- Closes the outer face of a pool robot's track wheel, and stops the track from walking off.
- Datum: the wheel's outer face.
- Wheel: 57 mm radius, with an open hollow of 50 mm radius, 18 mm deep. Four openings through its rim at 90 degrees, 8.8 mm wide, begin about 11 mm below the face and are 3.8 mm high.
- Track: its cogs reach in to 52.5 mm radius and end 0.7 mm below the face; they may rub on this part. The belt's edge runs round the wheel at 57 mm radius and stands 2 mm out of the face.
- Between the wheels a fixed side cover comes to 58 mm radius, and stands about 3 mm out of the face.
- A retaining screw sits in the middle of the wheel, and its 8 mm head stands 0.5 mm out of the face. A dealer must get at it with a screwdriver, many times over.
- It is the widest point of the robot: it may stand out 12 mm at most, and it takes the knocks from pool walls.
- Sun, sand, chlorinated water.
- 120,000 a year.

The rim does the guiding: at 56.5 mm radius it covers the cogs by 4 mm. The face is a dome 12 mm high with a 2.2 mm wall, measured along the axis, and a relief of three forked spokes stiffens it and gives the wheel its look. Across the relief's steep flanks the wall is only 2.2 x sin 36° = 1.3 mm.

Screws would be slow on this many caps, so it snaps in. A short spigot in four arcs centres it. Between the arcs stand four tongues 8 mm wide and about 1.9 mm thick, with their barbs some 11.9 mm from the root. Pushing in bends each by about 0.7 mm, a strain of 1.5 x 1.95 x 0.68 / 11.9² = 1.4%, which ASA takes repeatedly.

The cap comes out again when a screwdriver turns in the notch under its rim. The belt's edge, 0.5 mm from the rim, stands 2 mm out, and would leave a blade no straight way into a notch that is open only at the side. So the notch is 2 mm high, and the outer 2 mm of the rim are cut away over it: a blade 1 mm thick comes in from the front, leaning out over the belt. There the rim covers the cogs by only 2 mm, but the notch is just 8 mm wide, and the rim on both sides of it keeps the track in. The barbs' backs lean by 45 degrees. At 25 degrees they would lock at a friction of tan 25° = 0.47, which ASA on the wheel's plastic can reach; at 45 degrees that takes a friction of 1. Each tongue presses out with about 13 N when bent, so at a friction of 0.3 the four still hold the cap against a straight pull of about 4 x 13 x 1.3 / 0.7 = 97 N.

ASA also keeps its colour in the sun. It is injection moulded, with a slide behind each barb.

The model, in CadQuery:

```python
"""Wheel cap. Its rim is the wheel's outer flange, and covers the belt's cogs by 4 mm."""

import math
import cadquery as cq

DRAFT = 0.6  # degrees, the least on a moulded face
RIM_BORE = 50
TONGUES, TONGUE_W, SNAP, SNAP_AT, SNAP_WINDOW = 4, 8, 0.7, 11, 3.5  # the cap's tongues, and their windows in the rim
CAP_R = 56.5
CAP_H = 12
CAP_WALL = 2.2
CAP_FLOOR = 3.6
CAP_SPOKES, CAP_TURN = 3, 95


def prism(plan, start, end, draft):
    """The plan, extruded along z; it narrows from start to end."""
    solid = plan.extrude(abs(end - start), taper=draft)
    return (solid if end > start else solid.mirror("XY")).translate((0, 0, start))


def rod(d, start, end, draft):
    """A round about z, d across at its end; it is thicker at its start."""
    length = abs(end - start)
    base, way = cq.Vector(0, 0, start), cq.Vector(0, 0, math.copysign(1, end - start))
    return cq.Workplane(obj=cq.Solid.makeCone(d / 2 + length * math.tan(math.radians(draft)), d / 2, length, base, way))


def turned(profile):
    """A profile (r, z), revolved about z."""
    return cq.Workplane("XZ").polyline(profile).close().revolve()


def around(body, count, start=0):
    return [body.rotate((0, 0, 0), (0, 0, 1), start + k * 360 / count) for k in range(count)]


def cap_dome(depth=0):
    """The wheel cap's face with its three forked spokes, lowered by depth."""
    fork = cq.Workplane().polyline([(24, -5), (58, -13), (58, 13), (24, 5)]).close().offset2D(6, "intersection")
    gap = (
        cq.Workplane()
        .polyline([(23, -8), (44, -42), (64, -20), (64, 20), (44, 42), (23, 8)])
        .close()
        .offset2D(5.5, "intersection")
    )
    section = cq.Sketch().polygon(
        [(0, CAP_H), (24, CAP_H), (52, 4.6), (CAP_R, 2.2), (CAP_R + 0.2, -8), (0, -8), (0, CAP_H)]
    )
    for r, z, radius in ((24, CAP_H, 60), (52, 4.6, 8), (CAP_R, 2.2, 1.2)):
        section = section.reset().vertices(cq.selectors.NearestToPointSelector((r, z, 0))).fillet(radius)
    dome = cq.Workplane("XZ").placeSketch(section.reset()).revolve()

    forks, gaps = (prism(plan, CAP_H + 0.5, CAP_FLOOR, draft=36) for plan in (fork, gap))
    gaps = gaps.intersect(rod(88, CAP_H + 1, CAP_FLOOR - 1, draft=50))
    for pocket in around(forks, CAP_SPOKES, CAP_TURN) + around(gaps, CAP_SPOKES, CAP_TURN - 180 / CAP_SPOKES):
        dome = dome.cut(pocket)
    return dome.translate((0, 0, -depth))


def pry_notch():
    """Under the cap's rim, for a screwdriver; it is open to the front, as the belt's edge stands before the rim"""
    lip = prism(cq.Workplane().center(CAP_R - 12, 0).rect(20, 12), 6, 2, draft=DRAFT)  # what the blade lifts
    plan = cq.Sketch().rect(8, 8).vertices().fillet(1).reset()
    notch = prism(cq.Workplane(origin=(CAP_R, 0, 0)).placeSketch(plan), -1, 5, draft=3)
    return notch.cut(lip).rotate((0, 0, 0), (0, 0, 1), 180 / TONGUES)


neck, bore, tip = RIM_BORE - 0.15, RIM_BORE - 2.1, 0.3 - SNAP_AT - SNAP_WINDOW
barb = [(neck - 0.6, tip), (neck + SNAP, tip + 2.1), (neck + SNAP, -SNAP_AT - 0.72), (neck - 0.12, -SNAP_AT + 0.1)]

cap = cap_dome().intersect(cq.Workplane().box(3 * CAP_R, 3 * CAP_R, 2 * CAP_H, centered=(True, True, False)))

# a spigot in four arcs, and between them four tongues whose barbs lean back by 45 degrees, so that they let go
cap = cap.union(turned([(0, 1), (0, -4), (neck - 0.5, -4), (neck - 0.04, -3), (neck, 0), (neck, 1)]))
slot = (
    cq.Workplane()
    .box(CAP_R - bore + 2, TONGUE_W + 4, 5, centered=(False, True, False))
    .translate((bore - 2, 0, -5))
)
tongue = turned([(bore - 1, 1), (bore - 1, tip), *barb, (neck, 0), (neck, 1)]).intersect(
    prism(cq.Workplane().center(neck, 0).rect(20, TONGUE_W + 0.3), 1, tip - 1, draft=DRAFT)
)
for tool in around(slot, TONGUES):
    cap = cap.cut(tool)
for tool in around(tongue, TONGUES):
    cap = cap.union(tool)

cap = (
    cap.cut(cap_dome(CAP_WALL).intersect(rod(2 * bore - 0.2, -5, CAP_H, draft=DRAFT)))
    .cut(rod(2 * bore - 0.02, tip - 1, -4.5, draft=DRAFT))
    .cut(pry_notch())
)

result = cap
```
